Farm users change spray tips in the field with gloves on. Design the cap that holds the tip on a drone's nozzle: a quarter turn on or off, no tools, 1,200 a year.

Datum: the nozzle's end face, pointing down. The nozzle is 16 mm in diameter. Two opposite lugs on it reach to radius 10.2, are 5 mm wide and 3 mm high, and have their upper faces 7.5 mm above the end. Below the end come a seal, 1.5 mm when squeezed, and the tip's flange, 15 mm across and 2.5 mm thick. The tip's body goes on downward, 10 mm in diameter with two flats 8 mm apart. When the cap is shut the flats must face the lugs, or the spray fan points the wrong way.

Liquid at up to 0.35 MPa presses on the flange. Pesticides, fertiliser and sun act on the cap, and rotor vibration must not loosen it.

Pressure on the 15 mm flange gives 0.35 x 177 = 62 N, so each lug carries 31 N plus the seal's squeeze. Polypropylene is strong enough, resists farm chemicals, and is springy enough to snap over a detent. Sun turns the plain grade brittle, and a cracked cap would let go of the tip under pressure, so the cap must be moulded in a UV-stabilised grade. A bayonet with wings is a shape for injection moulding.

The cap is 25 mm across and 17.5 mm high. Two wings reach 19 mm from the axis, a lever for gloved fingers, and two short ribs stand between them. The floor is 2.5 mm thick, and its inside lies 4 mm below the nozzle's end, which sets the seal's squeeze.

The floor's hole has two flats, 0.25 mm wider than the tip's. The tip therefore turns with the cap and ends up pointing the right way.

Each lug enters beside a wing and turns under a ledge, past a 0.3 mm bump that resists vibration. The space under each ledge is open through the floor, so prongs in the mould form it and no side slides are needed.

The model, in FreeCAD:

```python
"""Nozzle cap. A quarter-turn cap; the keyed hole in its floor sets the fan's direction.

Drawn shut, with z upward on the nozzle's axis: the nozzle's end face is at z = -36, and its lugs lie along x.
"""

import math
import FreeCAD as App
import Part
from FreeCAD import Vector

NOZZLE_D = 16
NOZZLE_END = -36
LUG = (10.2, 5, 3)
LUG_TOP = -28.5
DETENT = 0.3
CAP_D, CAP_TOP, CAP_H, CAP_WING, TIP_D, TIP_FLATS, TIP_FLANGE, TIP_SEAL = 25, -25, 17.5, 19, 10, 8, (15, 2.5), 1.5
ORIGIN, X, Z = Vector(0, 0, 0), Vector(1, 0, 0), Vector(0, 0, 1)


def turned(*points):
    """Revolves an outline of (diameter, z) about Z."""
    outline = [Vector(d / 2, 0, z) for d, z in points]
    return Part.Face(Part.makePolygon(outline + outline[:1])).revolve(ORIGIN, Z, 360)


def tapered_block(x, y, z, dx, dy):
    """A block over the ranges x, y and z; towards its top, each side moves in by dx or dy."""
    wedge = Part.makeWedge(
        x[0], z[0], -y[1], -y[1] + dy, x[0] + dx,
        x[1], z[1], -y[0], -y[0] - dy, x[1] - dx,
    )
    return wedge.rotated(ORIGIN, X, 90)


def wing(reach, thick, height, taper):
    """A round-ended bar along y, hanging from the cap's top and narrowing downward."""
    slope = height * math.tan(math.radians(taper))
    r, centre, bottom = thick / 2, reach - thick / 2, CAP_TOP - height
    bar = tapered_block((slope - r, r - slope), (-centre, centre), (bottom, CAP_TOP), -slope, 0)
    end = Part.makeCone(r - slope, r, height, Vector(0, centre, bottom), Z, 180)
    return bar.multiFuse([end, end.rotated(ORIGIN, Z, 180)]).removeSplitter()


TIP_Z = NOZZLE_END - TIP_SEAL - TIP_FLANGE[1]


def bayonet_ways():
    """Each lug enters beside a wing and turns a quarter under its ledge, past a detent; the ways are open below, to be moulded."""
    (reach, wide, _), low = LUG, CAP_TOP - CAP_H
    half, far = wide / 2 + 0.4, reach + 1
    slope = math.tan(math.radians(0.7))

    blocks = []
    for corner, top in (((far, -half), LUG_TOP), ((half + 0.2, 0), CAP_TOP)):
        inset = (top - low) * slope
        blocks.append(tapered_block((-half - 0.2, corner[0]), (corner[1], far), (low, top), inset, inset))
    detent = Part.makeCylinder(0.8, far, Vector(0, wide / 2 + 0.7, LUG_TOP + 0.8 - DETENT), X)
    sector = blocks[0].fuse(blocks[1]).removeSplitter().cut(detent)

    outer, inner, inset = reach + 0.45, TIP_FLANGE[0] / 2 + 0.1, CAP_H * slope
    base = Vector(0, 0, low)
    ring = Part.makeCone(outer, outer - inset, CAP_H, base).cut(Part.makeCone(inner, inner + inset, CAP_H, base))
    # The ring's seam is turned to -x, clear of the way
    way = ring.rotated(ORIGIN, Z, 180).common(sector).removeSplitter()
    return [way, way.rotated(ORIGIN, Z, 180)]


def tip_hole(play, z, height):
    width, length = TIP_FLATS + play, 2 * TIP_D
    flats = Part.makeBox(width, length, height, Vector(-width / 2, -length / 2, z))
    return Part.makeCylinder((TIP_D + play) / 2, height, Vector(0, 0, z)).common(flats)


low = CAP_TOP - CAP_H
cap = turned((0, low), (CAP_D - 1.2, low), (CAP_D - 0.6, low + 0.6), (CAP_D, CAP_TOP), (0, CAP_TOP))
for turn, reach, thick in ((90, CAP_WING, 4), (0, CAP_D / 2 + 2, 4)):  # two wings and two ribs
    cap = cap.fuse(wing(reach, thick, CAP_H - 4, 1.5).rotated(ORIGIN, Z, turn - 90)).removeSplitter()
cap = cap.cut(turned((0, TIP_Z), (NOZZLE_D + 0.25, TIP_Z), (NOZZLE_D + 0.6, CAP_TOP), (0, CAP_TOP)))
cap = cap.cut(tip_hole(0.25, low, TIP_Z - low))
for way in bayonet_ways():
    cap = cap.cut(way)

result = cap.removeSplitter()
Part.show(result)
```
